This lever works a robot's upper arm from the shoulder and carries its balance weight. All positions are from the shoulder axis and the robot's middle plane. The drive's output (Ø270, 18 M16 on Ø224, 17.5 kN m peak) faces it 191 mm to the right. The lower arm needs a journal for a 110 × 170 × 45 bearing, 111 to 156 right. A link 50 mm thick, centred 95 right, pivots 460 behind and 40 above in 50 × 90 taper bearings and pulls with 74 kN. A 455 kg weight hangs on four M20, 80 mm apart across and 210 in height, on an upright face 605 behind, centred 280 right and 80 below. Turret buffers at radius 254 must end its travel, and it must limit the angle between the two arms, both closed and open. At zero a Ø16 gauge pin, 231 above the axis, passes from the turret through the lever into the lower arm. 300 a year, in dust.

Drive, bearing, link and weight all lie in different planes, so one ductile iron casting, made in a set of cores, replaces a difficult weldment.

A Ø408 disc takes the reducer in a Ø270 recess, and the journal stands on its other side. Hub, journal and weight seat are milled on the gantry; the fork is bored in line.

The link pulls about 90 mm beside the neck that carries it: 74 × 0.09 = 6.7 kN m of sideways bending. A web therefore widens the neck to over 300 mm where it meets the hub. The fork has two 40 mm ears, with 5 mm of air each side of the link.

The weight bolts to a 34 mm flange stiffened by a gusset, and two dowels guide it on. A lug above the hub meets the turret's buffers. Two Ø40 bores at radius 245 take pressed pins that meet the lower arm's front and back.

CAD program (build123d, mm):

```python
"""Crank."""

import math
from collections import namedtuple
from build123d import *

TAIL_X, TAIL_Z = -460, 40  # drive link pivots, from shoulder and elbow
LINK_Y = -95
LINK_THICK = 50
DRAFT = 1.2
STOCK = 4  # on faces and bores that are machined
BEARING_FIT = 0.025  # m6 journals of the roller bearings
SLIDING_FIT = 0.015  # g6 journals and H7 housings of the rings that are slid up to set a preload
PITCH = {3: 0.5, 4: 0.7, 5: 0.8, 6: 1, 8: 1.25, 10: 1.5, 12: 1.75, 16: 2, 20: 2.5, 35: 1.5, 36: 2, 60: 2, 9.73: 0.907, 16.66: 1.337}
PORT_THREAD = 9.73
CLEARANCE = {3: 3.4, 4: 4.5, 5: 5.5, 6: 6.6, 8: 9, 10: 11, 12: 13.5, 16: 17.5, 20: 22}
FORE, AFT, LEFT, RIGHT, UP, DOWN = (1, 0, 0), (-1, 0, 0), (0, 1, 0), (0, -1, 0), (0, 0, 1), (0, 0, -1)
HERE, FLIP = Location(), Rot(180, 0, 0)
SIDE, ACROSS = Location(Plane.XZ), Location(Plane.YZ)


def on(x, y, z, way):
    """A place on a face that looks that way."""
    return Location(Plane((x, y, z), x_dir=LEFT if way[0] else FORE, z_dir=way))


def lift(z):
    return Pos(0, 0, z)


def ring(at, circle, angles):
    """Places on a bolt circle: at these angles, or so many, evenly spaced astride the x axis."""
    angles = [(k + 0.5) * 360 / angles for k in range(angles)] if isinstance(angles, int) else angles
    return [at * Pos(circle / 2 * math.cos(math.radians(a)), circle / 2 * math.sin(math.radians(a))) for a in angles]


def spots(at, points):
    return [at * Pos(x, y) for x, y in points]


def corners(w, h):
    return [(x * w / 2, y * h / 2) for x, y in ((-1, -1), (1, -1), (1, 1), (-1, 1))]


def box(x0, x1, y0, y1, r=0):
    return [(x0, y0, r), (x1, y0, r), (x1, y1, r), (x0, y1, r)]


def outline(points):
    """A face through (x, y) or (x, y, corner radius); a negative radius is a chamfer."""
    edges, ends = [], []
    for before, (x, y, *r), after in zip(points[-1:] + points[:-1], points, points[1:] + points[:1]):
        corner = Vector(x, y)
        a, b = ((Vector(*p[:2]) - corner).normalized() for p in (before, after))
        if r and r[0] < 0:
            ends.append((corner - a * r[0], corner - b * r[0]))
            edges.append(Edge.make_line(*ends[-1]))
        elif r and r[0]:
            half = math.radians(a.get_angle(b)) / 2
            ends.append((corner + a * (r[0] / math.tan(half)), corner + b * (r[0] / math.tan(half))))
            edges.append(Edge.make_three_point_arc(ends[-1][0], corner + (a + b).normalized() * (r[0] / math.sin(half) - r[0]), ends[-1][1]))
        else:
            ends.append((corner, corner))
            edges.append(None)
    lines = [Edge.make_line(a[1], b[0]) for a, b in zip(ends, ends[1:] + ends[:1])]
    return Face(Wire([edge for pair in zip(edges, lines) for edge in pair if edge]))


def prism(points, z0, z1, at=HERE, mode=Mode.ADD):
    return extrude(at * lift(z0) * outline(points), z1 - z0, dir=Plane(at).z_dir, mode=mode)


def turned(profile, at=HERE, mode=Mode.ADD):
    """A profile of (radius, z) or (radius, z, corner radius), revolved."""
    return revolve(at * SIDE * outline(profile), Axis(at), mode=mode)


def rod(places, d, z0, z1, mode=Mode.ADD):
    places = places if isinstance(places, list) else [places]
    add([Solid.make_cylinder(d / 2, z1 - z0, Plane(at * lift(z0))) for at in places], mode=mode)


def end_edges(edge, *ends):
    """The radius at each end, from one size or a pair; a negative one is a chamfer."""
    return dict(zip(ends, edge if isinstance(edge, tuple) else (edge, edge)))


def slab(points, z0, z1, edge=5, at=HERE, widest=None, mode=Mode.ADD):
    """A cast plate: drafted both ways from its widest level, with rounded edges."""
    widest = (z0 + z1) / 2 if widest is None else widest
    edges = end_edges(edge, z0, z1)
    with BuildPart() as plate:
        for z in {z0, z1} - {widest}:
            way = UP if z > widest else DOWN
            half = Solid.extrude(lift(widest) * outline(points), (0, 0, z - widest))
            half = half.draft([f for f in half.faces() if abs(f.normal_at().Z) < 0.5], Plane((0, 0, widest), z_dir=way), DRAFT)
            rim = half.faces().sort_by(Axis((0, 0, 0), way))[-1].edges()
            add(half.fillet(edges[z], rim) if edges[z] > 0 else half.chamfer(-edges[z], None, rim) if edges[z] else half)
    add(at * plate.part, mode=mode)


def cheek(points, y0, y1, edge=5, widest=None, mode=Mode.ADD):
    """A cast plate with its outline in x and z."""
    edges = end_edges(edge, y0, y1)
    slab(points, -y1, -y0, (edges[y1], edges[y0]), SIDE, None if widest is None else -widest, mode)


def boss(at, d, z0, z1, edge=4, widest=None, mode=Mode.ADD):
    """A cast round, drafted both ways from its widest level."""
    widest = z0 if widest is None else widest
    edges = end_edges(edge, z0, z1)
    rim = [(d / 2 - abs(z - widest) * math.tan(math.radians(DRAFT)), z, 0 if z == widest else edges[z]) for z in sorted({z0, widest, z1})]
    turned([(0, z0), *rim, (0, z1)], at, mode)


def hub(x, z, d, y0, y1, edge=4, widest=None, mode=Mode.ADD):
    """A cast round about a pivot."""
    boss(on(x, 0, z, LEFT), d, y0, y1, edge, (y0 + y1) / 2 if widest is None else widest, mode)


def limb(rows, radius, along=FORE, wall=0, mode=Mode.ADD):
    """A box girder through rows (station, y0, y1, low, high), crowned for draft at y = 0, or at the middle of its width if it lies to one side; with a wall, the room inside it."""
    faces = []
    for station, y0, y1, low, high in rows:
        y0, y1, low, high = y0 + wall, y1 - wall, low + wall, high - wall
        mid = 0 if all(row[1] < 0 < row[2] for row in rows) else (y0 + y1) / 2
        a, b = ((y - mid) * math.tan(math.radians(DRAFT)) for y in (y0, y1))
        points = box(y0, y1, low, high, radius) if wall else [(y0, low - a, radius), (mid, low), (y1, low + b, radius), (y1, high - b, radius), (mid, high), (y0, high + a, radius)]
        faces.append(ACROSS * lift(station) * outline(points) if along == FORE else lift(station) * outline([(x, y, *r) for y, x, *r in points]))
    loft(faces, ruled=True, mode=mode)


Seat = namedtuple("Seat", "at d depth over cored lead keep", defaults=(0, 0, 0, 0))
Pad = namedtuple("Pad", "at w h over cutter", defaults=(STOCK + 1, 20))
Drilled = namedtuple("Drilled", "at d depth thread thread_depth reamed", defaults=(0, 0, False))


def faced(at, d, cored=0, over=STOCK + 1):
    return Seat(at, d, 0, over, cored)


def bored(at, d, depth, cored=None):
    return Seat(at, d, depth, 0, d - 2 * STOCK if cored is None else cored, 1)


def drilled(places, d, depth, reamed=False):
    return [Drilled(at, d, depth, reamed=reamed) for at in places]


def cleared(places, thread, depth):
    return drilled(places, CLEARANCE[thread], depth)


def tapped(places, thread, depth, drill=None):
    return [Drilled(at, round(thread - PITCH[thread], 1), drill or depth + 3 * PITCH[thread], thread, depth) for at in places]


def machine(cuts):
    """Takes faces, seats and holes out of the part."""
    for kind in (Pad, Seat, Drilled):
        if shapes := [cut.at * removed(cut) for cut in cuts if isinstance(cut, kind)]:
            add(shapes, mode=Mode.SUBTRACT)


def removed(cut):
    if isinstance(cut, Pad):
        return Solid.extrude(outline([(*p, cut.cutter / 2) for p in corners(cut.w, cut.h)]), (0, 0, cut.over))
    r = cut.d / 2
    if isinstance(cut, Seat):
        mouth = [(r, -cut.lead), (r + cut.lead, 0)] if cut.lead else [(r, cut.over)]
        end = [(cut.keep / 2 - 1, cut.over), (cut.keep / 2 - 1, 0), (cut.keep / 2, -1)] if cut.keep and cut.depth else [(cut.keep / 2, cut.over)]
        profile = [*end, (cut.keep / 2, -cut.depth), (r, -cut.depth), *mouth]
    else:
        mouth = [(r, -cut.thread_depth), (cut.thread / 2, -cut.thread_depth), (cut.thread / 2, 0)] if cut.thread else [(r, 0)]
        profile = [(0, 0), (0, -cut.depth - 0.6 * r), (r, -cut.depth), *mouth]
    return Solid.revolve(SIDE * outline(profile), 360, Axis.Z)


Taper = namedtuple("Taper", "bore outside width cone cup corner roller rollers angle lean apex reach")  # ISO 355
LINK_BEARING = Taper(50, 90, 24.75, 23, 19, 1.5, 9.4, 20, 15.996, 14.12, -126.58, 143.474)  # 32210
SUPPORT_BEARING = (110, 170, 45)  # 23022, sealed
ARM_CARRIER = 270
ARM_CASE = 320
ARM_OUT_BOLTS = (224, [120 * k + a for k in range(3) for a in (22.5, 37.5, 52.5, 67.5, 82.5, 97.5)])
CRANK_OUT_Y = -191
ARM_DRAIN_R = 104  # over a spur gear's pocket


def drain_cuts(mouth, plug):
    """A reducer is greased from its motor side, and the old grease leaves its output face by two holes that meet"""
    x, y, z = (mouth.inverse() * plug).position
    return [*tapped([plug], PORT_THREAD, 12, round(math.hypot(x, y)) + 1), *drilled([mouth], 6, round(-z))]


def on_rim(at, d, depth, way):
    """A place on the rim of a boss, so far behind its face."""
    return on(*((at * lift(-depth)).position + Vector(way) * d / 2), way)


def vent_cuts(at, depth):
    """A pivot's old grease leaves by a relief valve, across the rollers from its nipple; the seals see half a bar at most."""
    return [*tapped([at], 6, 7), *drilled([at], 4, depth)]


Cap = namedtuple("Cap", "d thick circle thread seat spigot")
LINK_CAP = Cap(128, 10, 110, 6, LINK_BEARING.outside, 4.25)
EAR, EAR_D, EAR_GAP = 40, 134, 5  # the insides of the forks stay as cast, within 2 a side
FORK_HALF = LINK_THICK / 2 + EAR_GAP + EAR
EAR_VENT = 27
STOP_D = 40
STOP_GRIP = 45
STOP_LENGTH = 30
STOP_SLEEVE = 56
HOME_PIN, HOME_Z = 16, 231


def polar(angle, r, aside=0):
    """A point in x and z about the shoulder axis, so far to one side of its radius."""
    return tuple((Rot(0, 0, angle) * Pos(r, aside)).position)[:2]


def cap_holes(at, cap, drill=None):
    return tapped(ring(at, cap.circle, 4), cap.thread, 2.5 * cap.thread, drill)


def ear_cuts(at):
    return [faced(at, EAR_D + 6, LINK_BEARING.outside - 2 * STOCK), bored(at, LINK_BEARING.outside + SLIDING_FIT, EAR + 1), *cap_holes(at, LINK_CAP, EAR + 1)]


FORK_EARS = [on(TAIL_X, LINK_Y + FORK_HALF, TAIL_Z, LEFT), on(TAIL_X, LINK_Y - FORK_HALF, TAIL_Z, RIGHT)]
CRANK_VENTS, TAIL_VENTS = ([on_rim(at, EAR_D, EAR_VENT, way) for at in FORK_EARS] for way in (UP, AFT))
HOUSING_D = 420
LUG_FACES = (104, 80)
SUPPORT_AT = on(0, -158, 0, RIGHT)
CRANK_D, CRANK_BACK = 408, -163
WEIGHT_SEAT, WEIGHT_FLANGE = on(-605, -255, -80, AFT), 34
WEIGHT_BOLTS, WEIGHT_DOWELS = [(-65, -105), (-65, 105), (15, -105), (15, 105)], [(-25, -118), (-25, 118)]
SUPPORT_SHOULDER = SUPPORT_AT * FLIP * lift(2)
CRANK_DRAIN = on(CRANK_D / 2, -177, 0, FORE)
FOLD_STOPS = [at * FLIP for at in ring(on(0, CRANK_BACK + 3, 0, RIGHT), 490, (-36, 177))]  # met by the lower arm's front and back
SLEEVE_ROOM, SLEEVE_WAY = STOP_SLEEVE + 12, 2 * STOP_LENGTH + 8
FOLD_BORES = [at * lift(-STOP_GRIP) * FLIP for at in FOLD_STOPS]


def fork_ears():
    for at in FORK_EARS:
        boss(at, EAR_D, -EAR, STOCK, 3, -EAR / 2)


def cast_crank():
    with BuildPart() as crank:
        hub(0, 0, CRANK_D, -236, CRANK_BACK, 5)
        back, front = LUG_FACES
        prism([polar(back, 185), (*polar(back, 300), 8), (*polar(back - 5, 335), 20), (*polar(front + 5, 335), 20), (*polar(front, 300), 8), polar(front, 185)], 167, 249, SIDE)  # stop lug
        rod(SIDE, HOUSING_D + 6, 236, 250, Mode.SUBTRACT)
        cheek(box(-40, 20, 258, 318, 8), -255, -241, 4, -255, Mode.SUBTRACT)
        cheek([(185, -20), (240, -85, 20), (240, -172, 30), (195, -205, 60), (112, -245, 12), (70, -170)], -207, -166, 5)
        limb([(-590, -198, -128, -212, -20), (-420, -198, -128, -180, -38), (-275, -207, -140, -168, -5), (-190, -207, -164, -174, -5), (-60, -207, -166, -188, -5)], 8)
        limb([(-380, -174, -150, -60, 70), (-300, -207, -162, -60, 92), (-100, -207, -164, -60, 172)], 6)  # web that spreads the drive link's offset pull round the hub
        limb([(-470, -160, -127, -60, 98), (-385, -162, -127, -60, 78), (-240, -204, -158, -60, 22), (-180, -205, -168, -60, 30)], 6)
        cheek([(-470, 98), (-250, 12, 15), (-250, -62, 15), (-440, -100, 30), (-500, 0)], -62, -30, 5)  # inner side of the fork
        cheek([(-338, 38, 8), (-256, 6, 12), (-256, -56, 12), (-436, -94, 12), (-440, -42, 8), (-386, -12, 30)], -175, -50, 0)  # bridge
        cheek([(-338, 16, 8), (-280, -6, 8), (-280, -38, 8), (-375, -56, 8)], -150, -20, 5, -20, Mode.SUBTRACT)
        fork_ears()
        boss(SUPPORT_SHOULDER, SUPPORT_BEARING[0] + 16, -12, SUPPORT_BEARING[2] + STOCK, 3)
        boss(SUPPORT_SHOULDER, 64, -4, SUPPORT_BEARING[2] + 10, 12, SUPPORT_BEARING[2] + 10, Mode.SUBTRACT)
        for at in FOLD_STOPS:
            boss(at, 76, -STOP_GRIP - 2, 0, 3, -20)
            turned([(0, 0), (SLEEVE_ROOM / 2, 0, 5), (SLEEVE_ROOM / 2, SLEEVE_WAY), (0, SLEEVE_WAY)], at, Mode.SUBTRACT)
        cheek([(-420, -62, 14), (-420, -156, 14), (-300, -130, 14), (-300, -58, 14)], -215, -190, 5, -215, Mode.SUBTRACT)  # sunk panel
        slab(box(-100, 130, -140, 140, 20), -WEIGHT_FLANGE, STOCK, 3, WEIGHT_SEAT)
        slab([(-580, -195), (-580, -345), (-555, -345, 10), (-465, -195)], -92, -68, 5)  # gusset
        rod(on(0, CRANK_OUT_Y, 0, RIGHT), ARM_CASE + 12, 6 + STOCK, 60, Mode.SUBTRACT)
        rod(FORK_EARS[0], LINK_BEARING.outside - 2 * STOCK, -150, 10, Mode.SUBTRACT)
        split(bisect_by=Plane.YZ.offset(235), keep=Keep.BOTTOM)  # a flat to stand on in the mill
    return crank.part


CRANK_CUTS = [
    faced(on(0, CRANK_OUT_Y - 6, 0, RIGHT), ARM_CASE + 8),
    bored(on(0, CRANK_OUT_Y - 6, 0, RIGHT), ARM_CARRIER, 6, 0),
    *[cut for at in FORK_EARS for cut in ear_cuts(at)],
    faced(SUPPORT_SHOULDER * lift(SUPPORT_BEARING[2]), SUPPORT_BEARING[0] + 20, 60),
    Seat(SUPPORT_SHOULDER * lift(SUPPORT_BEARING[2]), SUPPORT_BEARING[0] + 42, SUPPORT_BEARING[2], 0.5, keep=SUPPORT_BEARING[0] + BEARING_FIT),
    Pad(WEIGHT_SEAT * Pos(15, 0), 236, 286),
    *drain_cuts(on(ARM_DRAIN_R, CRANK_OUT_Y, 0, RIGHT), CRANK_DRAIN),
    *[cut for at in FOLD_BORES for cut in (faced(at, 50, over=3), bored(at, STOP_D, STOP_GRIP + 1, 0))],
    *[cut for at in CRANK_VENTS for cut in vent_cuts(at, 24)],
    *drilled([on(0, -249, HOME_Z, RIGHT)], HOME_PIN, 84, reamed=True),
    *tapped(ring(on(0, CRANK_OUT_Y, 0, RIGHT), *ARM_OUT_BOLTS), 16, 32),
    *cleared(spots(WEIGHT_SEAT, WEIGHT_BOLTS), 20, WEIGHT_FLANGE + 3),
    *drilled(spots(WEIGHT_SEAT, WEIGHT_DOWELS), 10, WEIGHT_FLANGE + 3, reamed=True),
    *tapped(spots(WEIGHT_SEAT, [(-82, -55), (-82, 55)]), 12, WEIGHT_FLANGE + 5),  # to hold it in the mill
]

with BuildPart() as crank:
    add(cast_crank())
    machine(CRANK_CUTS)

result = crank.part
```
